- Two equal weights, one each side of a pump's orbiting scroll, cancel its pull on the shaft.
- The orbiting parts weigh about 3.4 kg and circle at 5 mm radius, so each weight must supply 8.5 kg·mm, within 10%.
- Shaft: 18.98 mm, with a 6 mm key whose top is 12 mm from the axis, on the same side as the eccentric.
- The weight fills 12 mm of shaft between a shoulder or spacer and a fan, and is clamped endwise.
- The fan's blades begin at 54 mm radius; their air must not be masked.
- Speed 1,425 rpm, in room air.
- 2,000 a year.

With 12 mm of length and no more than 54 mm of radius, the weight wants dense, cheap material on one side only. Mild steel plate 12 mm thick fits the gap as it comes. The outline is cut from it, then the 19 mm bore and the keyway are finished and the part is blackened.

The shape is a half disc opposite the eccentric, with a small half-round hub on the other side. The hub works against the balance, so it is only 19 mm in radius, which still leaves 6.3 mm at the keyway's corners.

The half disc's radius follows from the moment: 2/3 × (52³ − 19³) × 12 × 7.85 × 10⁻⁶ = 8.4 kg·mm, about 1% from the target. At 52 mm it also ends just inside the fan blades.

At speed it pulls on the shaft with 187 N, little for a 12 mm thick hub. The outline is symmetrical, so the same part turned over serves the other end.

The part in CadQuery (millimetres):

```python
"""Counterweight."""

import cadquery as cq

END_D = 19
WEIGHT_R = 52
WEIGHT_HUB_R = 19
WEIGHT_T = 12
KEYWAY_W = 6.05
KEY_ROOF = 12.3

weight = (
    cq.Workplane("XY")
    .moveTo(0, WEIGHT_R)
    .threePointArc((-WEIGHT_R, 0), (0, -WEIGHT_R))
    .lineTo(0, -WEIGHT_HUB_R)
    .threePointArc((WEIGHT_HUB_R, 0), (0, WEIGHT_HUB_R))
    .close()
    .extrude(WEIGHT_T)
)

bore = cq.Workplane("XY").circle(END_D / 2).extrude(WEIGHT_T)
keyway = cq.Workplane("XY").center(KEY_ROOF / 2, 0).rect(KEY_ROOF, KEYWAY_W).extrude(WEIGHT_T)

result = weight.cut(bore).cut(keyway)
```
